- Closes the open side of a robot arm's shoulder hub, over the screws that hold the arm.
- Recess in the hub: 64 mm bore, 6 mm deep, with a ledge that narrows to 61 mm. The mouth is flared to 65.2 mm.
- The hub has no threads for it.
- Service: a fitter must get it out without prying at the hub's edge.
- The hollow arm behind it must breathe as it warms and cools.
- The axis is level and the arm swings quickly, but nothing presses on the cover.
- Dry indoor hall, above packed goods.
- 450 a year.

Nothing loads this cover, so it only has to stay in, come out and let air through. I turn it from acetal rod, which is light and doesn't scratch the anodised recess.

It is 6 mm thick, so it ends flush with the hub, and 63.8 mm across for 0.2 mm of play. An O-ring, 60 x 2 mm, holds it in place. The ring sits in a groove 2.6 mm wide, 60.8 mm at its floor, with 1.7 mm walls on both sides. The space left for the 2 mm cord is (64 - 60.8) / 2 = 1.6 mm, a squeeze of 20 per cent. On its groove the ring measures 64.8 mm, so it enters the 65.2 mm mouth without being cut.

An M5 hole in the centre does two jobs: it vents the arm, and a fitter turns a screw into it to pull the cover out. The inner edge is chamfered to find the recess.

CAD program (FreeCAD, mm):

```python
"""Hub cover. An O-ring holds it in the hub and is no seal: the M5 hole vents the arm, and takes a screw to pull the cover out."""

import FreeCAD as App
import Part
from FreeCAD import Vector

LEAD = 0.5
COVER_D = 64
COVER_T = 6
COVER_PLAY = 0.2
GROOVE_D = 60.8
GROOVE_W = 2.6


def half_section(points):
    """The half section of a round piece about z, from (diameter, z) points."""
    corners = [Vector(d / 2, 0, z) for d, z in points]
    return Part.Face(Part.makePolygon(corners + corners[:1]))


d, near, far = COVER_D - COVER_PLAY, (GROOVE_W - COVER_T) / 2, (-GROOVE_W - COVER_T) / 2
cover = half_section([(5, 0), (d, 0), (d, near), (GROOVE_D, near), (GROOVE_D, far), (d, far), (d, LEAD - COVER_T), (d - 2 * LEAD, -COVER_T), (5, -COVER_T)]).revolve(Vector(0, 0, 0), Vector(0, 0, 1), 360)

result = cover
Part.show(result)
```
